An encoder and its connectors at the back of a 60 mm square motor need a closed, dust-tight housing that also carries the cable outlet. Depths are from the rim; y points to the outlet. Angles run anticlockwise from x, which points right as one looks into the open cup with y up.

- Shield in front: spigot 52 mm, 2.5 mm high, with an O-ring of 1 mm cord; M3 threads, 7 mm deep, at radius 31, at 58° and every 90°.
- Inside: wires lie round the wall out to radius 24.2, and the encoder's parts reach 19 mm deep. Near the rim, down to 7.1 mm deep, the encoder's ears and an earth screw reach out to radius 25.1. A connector 14.4 mm wide and 5.6 mm thick lies on the back at y = -12.5 and must not shift.
- Outlet block: 34 x 20 mm, flat, at y = 30, centred 10.5 mm deep; M3 screws 25 mm apart, reaching 4.6 mm in. A 1 mm gasket under it is to be squeezed by a fifth.
- The same connector passes through the outlet during assembly.
- At most 32 mm deep overall.
- Ink mist and paper dust outside.
- 20,000 a year.

A deep cup with a side opening suits die casting in A380: the main core forms the room, and one slide forms the outlet. Only the rim and mouth are turned, for the spigot and its O-ring.

The cup is 28 mm deep with a 2.2 mm back. Its room starts at 51.2 mm and leans 1.5° a side, which still clears the wires, and the ears and earth screw near the rim by at least 0.3 mm. Two ribs on the back stand 14.6 mm apart and keep the connector from sliding sideways, with 0.1 mm a side; tape holds it down.

The outside has 1° of draft, so a level pad is added where the block sits. A recess 0.8 mm deep squeezes the 1 mm gasket by a fifth while the block rests on metal. The window is 15.4 x 13.5 mm at its mouth and about 14.7 mm wide inside, so the connector passes end first. The block's screw holes are blind, and no water follows the threads in.

Cover screws sit in notches 8 mm deep, so M3 x 25 screws reach 5 mm into the shield.

CAD program (CadQuery, mm):

```python
"""Rear cover. The rim is at z = 0 and the back at z = -28.

Constants named ..._Z are measured from the motor's mounting face, where the rim is at COVER_Z.
"""

from math import cos, radians, sin
import cadquery as cq

FRAME = 60
RECESS, RECESS_R, EDGE_R = 10, 6, 1.5
FLANGE_T, HOUSING_L, SHIELD_T, COVER_L = 8.5, 80, 7, 28
SHIELD_Z = -FLANGE_T - HOUSING_L
COVER_Z = SHIELD_Z - SHIELD_T
DRAFT = 1
CORE_DRAFT = 2.5
STOCK = 0.4  # left on cast faces that are turned
LEAD_IN = 0.3
TIE_R, TIE_ANGLE = 31, 32  # the tie screws stand as a pinwheel, the cover screws as its mirror image
TIE_ANGLES = [TIE_ANGLE + 90 * k for k in range(4)]
COVER_ANGLES = [90 - a for a in TIE_ANGLES]
POCKET_R = 0.6
M3_CLEAR = 3.4
PITCH = {2.5: 0.45, 3: 0.5, 4: 0.7, 5: 0.8}
STATOR_SEAT = 52
GLAND_GAP = 0.78
GLAND_L = 1.4
PAD_H = 2.5
BACK_R, BACK_RECESS_R, BACK_T = 5, 3.5, 2.2
PANEL_AF, PANEL_DEPTH = 32, 0.4
COVER_POCKET_W = 8.2
COVER_POCKET_DEPTH = 8
COVER_RIM_R = 0.4
COVER_ROOM_D, COVER_ROOM_DRAFT = 51.2, 1.5
BLOCK_W = 34
BLOCK_L = 20
BLOCK_Z = -106
BLOCK_SCREW_X = 12.5
BLOCK_SEAT_L = COVER_Z - BLOCK_Z + BLOCK_L / 2 + 0.5
BLOCK_THREAD, BLOCK_DRILLED = 5.4, 6.4  # blind, so that no water follows the screws in
GASKET_RECESS = (27, BLOCK_L - 0.6)
GASKET_DEPTH = 0.8
GASKET_R = 2.8  # the recess's corners keep clear of the cover screw's pocket
OUTLET_WINDOW, OUTLET_WINDOW_Z = (15.4, 13.5), -107.7
LINK_Y = -12.5
LINK_PLUG, LINK_SOCKET, LINK_ENTRY = (14, 12.6, 4.2), (17, 14.4, 5.6), 7  # length, width, thickness
LINK_L = LINK_PLUG[0] + LINK_SOCKET[0] - LINK_ENTRY
CRADLE_L, CRADLE_T, CRADLE_H = 10, 1.8, 2.5


def polar(r, angle):
    return r * cos(radians(angle)), r * sin(radians(angle))


def rounded_rectangle(width, height, radius):
    return cq.Sketch().rect(width, height).vertices().fillet(radius).reset()


def tapped_hole(d, thread, drilled):
    """A countersunk ISO metric tapped hole, going from the origin towards -y."""
    core = (d - PITCH[d]) / 2
    return (
        cq.Workplane("XY")
        .polyline([
            (0, 0), (d / 2 + 0.2, 0), (d / 2, -0.2), (d / 2, -thread),
            (core, -thread), (core, -drilled), (0, -drilled),
        ])
        .close()
        .revolve(360, (0, 0, 0), (0, 1, 0))
    )


def frame_outline(arm):
    """Two crossed bars whose inside corners are the frame's recesses."""
    waist = FRAME - 2 * RECESS
    inside = waist / 2 + 1
    return (
        cq.Sketch()
        .rect(arm, waist)
        .rect(waist, arm)
        .clean()
        .reset()
        .vertices(cq.selectors.BoxSelector((-inside, -inside, -1), (inside, inside, 1)))
        .fillet(RECESS_R)
        .reset()
    )


def screw_pockets(z, depth, angle, width):
    """Four cored pockets round screw heads, open to the nearest side and to the recess."""
    x, y = polar(TIE_R, angle)
    reach = 8
    size = width + reach
    pocket = (
        cq.Workplane("XY", origin=(x + reach / 2, y + reach / 2, z))
        .placeSketch(rounded_rectangle(size, size, width / 2 - 0.2))
        .extrude(depth, taper=CORE_DRAFT + 1)
        .faces(">Z")
        .edges()
        .fillet(POCKET_R)
    )
    pockets = pocket
    for k in range(1, 4):
        pockets = pockets.union(pocket.rotate((0, 0, 0), (0, 0, 1), 90 * k))
    return pockets


def bore_mouth(bore, z, way):
    """The counterbore for an O-ring at the mouth of a spigot's seat; way is the direction into the metal."""
    r = bore / 2 + GLAND_GAP
    return [(r + LEAD_IN, z), (r, z + way * LEAD_IN), (r, z + way * GLAND_L), (bore / 2, z + way * GLAND_L)]


COVER_SEAT_L = PAD_H + 0.3
COVER_BORE = [*bore_mouth(STATOR_SEAT, 0, -1), (STATOR_SEAT / 2, -COVER_SEAT_L)]
BLOCK_SCREWS = [(side * BLOCK_SCREW_X, FRAME / 2, BLOCK_Z - COVER_Z) for side in (1, -1)]


def gasket_plan():
    """Runs round the block's room, and leaves metal round both screws."""
    edge = GASKET_RECESS[0] / 2
    right = cq.selectors.BoxSelector((edge - 0.5, -4, -1), (edge + 0.5, 4, 1))
    left = cq.selectors.BoxSelector((-edge - 0.5, -4, -1), (-edge + 0.5, 4, 1))
    return (
        rounded_rectangle(*GASKET_RECESS, GASKET_R)
        .push([(BLOCK_SCREW_X, 0), (-BLOCK_SCREW_X, 0)])
        .circle(2.7, mode="s")
        .clean()
        .reset()
        .vertices(right + left)
        .fillet(0.8)
        .reset()
    )


def cover_window():
    """What the side core forms: the gasket's recess, and the window for the leads' cores."""
    recess = (
        cq.Workplane("XZ", origin=(0, FRAME / 2, BLOCK_Z - COVER_Z))
        .placeSketch(gasket_plan())
        .extrude(GASKET_DEPTH, taper=2 * CORE_DRAFT)
    )
    window = (
        cq.Workplane("XZ", origin=(0, FRAME / 2, OUTLET_WINDOW_Z - COVER_Z))
        .placeSketch(rounded_rectangle(*OUTLET_WINDOW, 2))
        .extrude(7, taper=CORE_DRAFT + 1)
    )
    return recess.union(window)


def cover_room():
    """What the main core forms."""
    depth = COVER_L - BACK_T + STOCK
    room = (
        cq.Workplane("XY", origin=(0, 0, STOCK))
        .circle(COVER_ROOM_D / 2)
        .extrude(-depth, taper=COVER_ROOM_DRAFT)
        .faces("<Z")
        .edges()
        .fillet(1.5)
    )
    # Two ribs make the cradle of the phase socket
    ribs = (
        cq.Workplane("XY", origin=(LINK_L / 2 - LINK_SOCKET[0] / 2 - 2, LINK_Y, STOCK - depth))
        .rarray(1, LINK_SOCKET[1] + CRADLE_T + 0.2, 1, 2)
        .slot2D(CRADLE_L, CRADLE_T)
        .extrude(CRADLE_H, taper=3 * CORE_DRAFT)
    )
    return room.cut(ribs)


def cover_outside():
    """The cover's outside as cast, parted at its rim."""
    square = (
        cq.Workplane("XY", origin=(0, 0, STOCK))
        .rect(FRAME, FRAME)
        .extrude(-COVER_L - STOCK, taper=DRAFT)
        .faces("<Z")
        .edges()
        .fillet(BACK_R)
    )
    cover = (
        cq.Workplane("XY", origin=(0, 0, STOCK))
        .placeSketch(frame_outline(1.5 * FRAME))
        .extrude(-COVER_L - STOCK, taper=DRAFT)
        .faces("<Z")
        .edges()
        .fillet(BACK_RECESS_R)
        .intersect(square)
        .edges()
        .filter(
            lambda e: e.BoundingBox().zlen > COVER_L / 2
            and max(abs(e.Center().x), abs(e.Center().y)) > FRAME / 2 - 1
        )
        .fillet(EDGE_R)
    )
    # Level seat for the outlet block
    seat = (
        cq.Workplane("XY")
        .box(BLOCK_W, 1, BLOCK_SEAT_L + STOCK, centered=(True, False, False))
        .translate((0, FRAME / 2 - 1, -BLOCK_SEAT_L))
    )
    cover = cover.union(seat)
    # Eight-sided panel in the back
    panel_r = (PANEL_AF / 2 + PANEL_DEPTH / 2) / cos(radians(22.5))
    panel = (
        cq.Workplane("XY", origin=(0, 0, -COVER_L))
        .placeSketch(cq.Sketch().regularPolygon(panel_r, 8, 22.5).vertices().fillet(1).reset())
        .extrude(PANEL_DEPTH, taper=30)
    )
    cover = cover.cut(panel)
    # Notches for the heads of the cover screws
    pockets = screw_pockets(-COVER_L, COVER_POCKET_DEPTH, COVER_ANGLES[0], COVER_POCKET_W)
    old_edges = cq.Compound.makeCompound(cover.edges().vals() + pockets.edges().vals())

    def on_rim(edge):
        """Whether the edge is one where a notch breaks through the outside."""
        middle = cq.Vertex.makeVertex(*edge.positionAt(0.5).toTuple())
        return middle.distance(old_edges) > 0.001

    return cover.cut(pockets).edges().filter(on_rim).fillet(COVER_RIM_R)


turned = (
    cq.Workplane("XZ")
    .polyline([(0, 1), (FRAME, 1), (FRAME, 0), *COVER_BORE, (0, -COVER_SEAT_L)])
    .close()
    .revolve(360, (0, 0, 0), (0, 1, 0))
)
screw_holes = (
    cq.Workplane("XY")
    .pushPoints([polar(TIE_R, a) for a in COVER_ANGLES])
    .circle(M3_CLEAR / 2)
    .extrude(2 * COVER_L, both=True)
)

cover = cover_outside().cut(cover_room()).cut(cover_window()).cut(turned).cut(screw_holes)
for p in BLOCK_SCREWS:
    cover = cover.cut(tapped_hole(3, BLOCK_THREAD, BLOCK_DRILLED).translate(p))

result = cover
```
